This block is the far end of a lifting gantry. One is needed per machine, 20 a year. Datum: machine centre, x forward, y outward, z from the gantry rods' axes.

- Gantry rods, 8 mm, at x −22 and 30, ending at y 139
- Upright ball bushing, 15 x 45 mm, at (−57, 138), z −38 to 7, with a ring groove at z 1.45; its 8 mm rod passes on up
- Lead nut at (−3, 126), flange seat at z 21, body 10.2 mm, screws on a 16 mm circle
- Belt idler, 9.5 mm wide plus a 1.2 mm washer, on an M5 axle along x, centred at (−8.5, 105, 34.5); it needs 5 mm of tensioning travel and pulls about 60 N toward the centre
- The sliding head, its body's top at z 12, must stop at y 126; there an 8 mm plunger stands up from it at (4, 108), and an air cylinder at x 12 to 48, whose lower fitting reaches on to y 140 at z 13.5 and up
- A homing switch is pressed from above at z −38, in front of the bushing

A stalled lift pushes 375 N up at the nut while a collar on the guide rod holds the block down.

Seats in three directions on one piece, 20 times a year, suit printing. It is PETG, printed on its outer face with supports; the bushing's and rods' seats are reamed.

The worst load is the stalled lift. At x −41 the body is 23 x 22 mm, and 375 N at the nut, 38 mm away, gives 14,250 / 1,855 = 7.7 MPa. The layers lie in the plane of that bending, so they are not pulled apart. Two screws hold the nut down against the same force, so their grip in the printed pilot holes is to be tested.

A deep boss holds the whole bushing, and a cone-point screw in its groove keeps it there. A foot beside the boss reaches down to z −38 to press the switch. The face at y 126 is the head's stop.

The idler hangs on an 11 mm cheek with a slot for 5 mm of travel. The arm under the cheek starts at z 13, so the head runs in beneath it with 1 mm to spare.

The part in build123d (millimetres):

```python
"""Idler end block."""

from build123d import *

UP, DOWN = (0, 0, 1), (0, 0, -1)
REAR = (-1, 0, 0)
BOTH = (-1, 1)
CUT = Mode.SUBTRACT
M5_CLEAR = 5.5
M3_INSERT = 4
PILOT = 2.3
LEAD_IN, REAM_STOCK, REAM_SHORT = 0.5, 0.2, 0.5
ROD_D, BUSH_D, BUSH_L = 8, 15, 45  # LM8LUU, in an H7 seat
BUSH_GROOVE_IN = 5.55
KEEPER_OUT = 13  # from a bushing's axis to the face that holds its keeper screw
PULLEY_TEETH = 20
BELT_PITCH = 2
PULLEY_TURN = PULLEY_TEETH * BELT_PITCH
HEAD_BELT_L = 474
IDLER_L, WASHER_T = 9.5, 1.2
SCREW_X = -3
SCREW_Y = 126
GUIDE_X, GUIDE_Y = -57, 138
RAILS_X, RAIL_START, RAIL_L = (-22, 30), -141, 280
END_UNDER, TABLE = -10, 12
FAR_BACK = 149
FAR_LUG_BACK = 140
GUIDE_BOSS_D = 22
GUIDE_BOSS_UNDER = -38
NUT_Z = 21
NUT_CIRCLE = 16
HEAD_MOTOR_Y = -112
HEAD_BELT_X, HEAD_BELT_Z, HEAD_BELT_SPAN = -8.5, 34.5, (HEAD_BELT_L - PULLEY_TURN) / 2
HEAD_IDLER_Y = HEAD_MOTOR_Y + HEAD_BELT_SPAN
CHEEK_X, CHEEK_T = HEAD_BELT_X - IDLER_L / 2 - WASHER_T, 11
LIFT_KEEPER_Z = GUIDE_BOSS_UNDER + BUSH_L - BUSH_GROOVE_IN
HEAD_FAR = 108
CYLINDER = 36
FAR_FACE = HEAD_FAR + CYLINDER / 2


def seat(point, way=UP, x=None):
    """A place whose z axis points along way."""
    return Location(Plane(point, x_dir=x, z_dir=way))


def block(xs, ys, zs, mode=Mode.ADD):
    """A box between two values on each axis."""
    with Locations((min(xs), min(ys), min(zs))):
        Box(*(max(span) - min(span) for span in (xs, ys, zs)), align=Align.MIN, mode=mode)


def boss(d, start, way, length, mode=Mode.ADD):
    with Locations(seat(start, way)):
        Cylinder(d / 2, length, align=(Align.CENTER, Align.CENTER, Align.MIN), mode=mode)


def cone(d0, d1, start, way, length, mode=Mode.ADD):
    with Locations(seat(start, way)):
        Cone(d0 / 2, d1 / 2, length, align=(Align.CENTER, Align.CENTER, Align.MIN), mode=mode)


def bore(d, mouth, way, depth, lead=0, point=False):
    """A hole, with a lead-in chamfer and a 118 degree drill point if asked for."""
    boss(d, mouth, way, depth, CUT)
    if lead:
        cone(d + 2 * lead, d, mouth, way, lead, CUT)
    if point:
        cone(d, 0, Vector(mouth) + Vector(way) * depth, way, 0.3 * d, CUT)


RAIL_SCREWS_Y = {-1: RAIL_START + 20, 1: RAIL_START + RAIL_L - 6}


def end_block_holes(side, face, back):
    """Seats for the guide bushing, the lead nut and both rods in an end block."""
    block((GUIDE_X - KEEPER_OUT, GUIDE_X), (side * (GUIDE_Y - 5), back), (LIFT_KEEPER_Z - 5, LIFT_KEEPER_Z + 5))
    bore(BUSH_D, (GUIDE_X, side * GUIDE_Y, GUIDE_BOSS_UNDER), UP, BUSH_L, LEAD_IN)
    bore(M3_INSERT, (GUIDE_X, side * GUIDE_Y, LIFT_KEEPER_Z), REAR, KEEPER_OUT)
    bore(BUSH_D - REAM_STOCK, (GUIDE_X, side * GUIDE_Y, GUIDE_BOSS_UNDER), UP, BUSH_L + REAM_SHORT, point=True)
    bore(ROD_D + 1, (GUIDE_X, side * GUIDE_Y, 0), UP, TABLE)
    bore(10.5, (SCREW_X, side * SCREW_Y, NUT_Z), DOWN, NUT_Z - END_UNDER, LEAD_IN)  # pilot of a Tr8 flange nut
    for s in BOTH:
        bore(PILOT, (SCREW_X + s * NUT_CIRCLE / 2, side * SCREW_Y, NUT_Z), DOWN, 8)
    for x in RAILS_X:
        bore(ROD_D, (x, face, 0), (0, side, 0), abs(back - face), LEAD_IN)
        bore(M3_INSERT, (x, RAIL_SCREWS_Y[side], 0), DOWN, -END_UNDER)


back = CHEEK_X - CHEEK_T
with BuildPart() as end:
    block((GUIDE_X, RAILS_X[1] + 10), (FAR_FACE, FAR_LUG_BACK), (END_UNDER, TABLE))
    fillet(end.edges().filter_by(Axis.Y).group_by(Axis.X)[-1], 3)
    block((GUIDE_X, SCREW_X + 12), (FAR_FACE, FAR_BACK), (END_UNDER, TABLE))
    boss(GUIDE_BOSS_D - 1, (GUIDE_X, GUIDE_Y, TABLE), DOWN, TABLE - GUIDE_BOSS_UNDER)
    block((GUIDE_X - 7, GUIDE_X + 7), (GUIDE_Y, FAR_BACK), (GUIDE_BOSS_UNDER, TABLE))
    block((GUIDE_X, GUIDE_X + 16), (GUIDE_Y - 2, FAR_BACK), (GUIDE_BOSS_UNDER, TABLE))  # presses the far homing switch
    block((back, SCREW_X + 12), (FAR_FACE, FAR_BACK), (TABLE, NUT_Z))
    block((back, SCREW_X + 12), (SCREW_Y - 11, FAR_FACE), (TABLE + 1, NUT_Z))  # the carriage runs in under it
    block((back, CHEEK_X), (HEAD_IDLER_Y - 10, FAR_BACK), (TABLE + 1, HEAD_BELT_Z + 8))
    with BuildSketch(Plane.YZ.offset(back)):
        with Locations((HEAD_IDLER_Y, HEAD_BELT_Z)):
            SlotCenterToCenter(5, M5_CLEAR)  # the idler slides here to tension the belt
    extrude(amount=CHEEK_T, mode=CUT)
    end_block_holes(1, FAR_FACE, FAR_BACK)

result = end.part
```
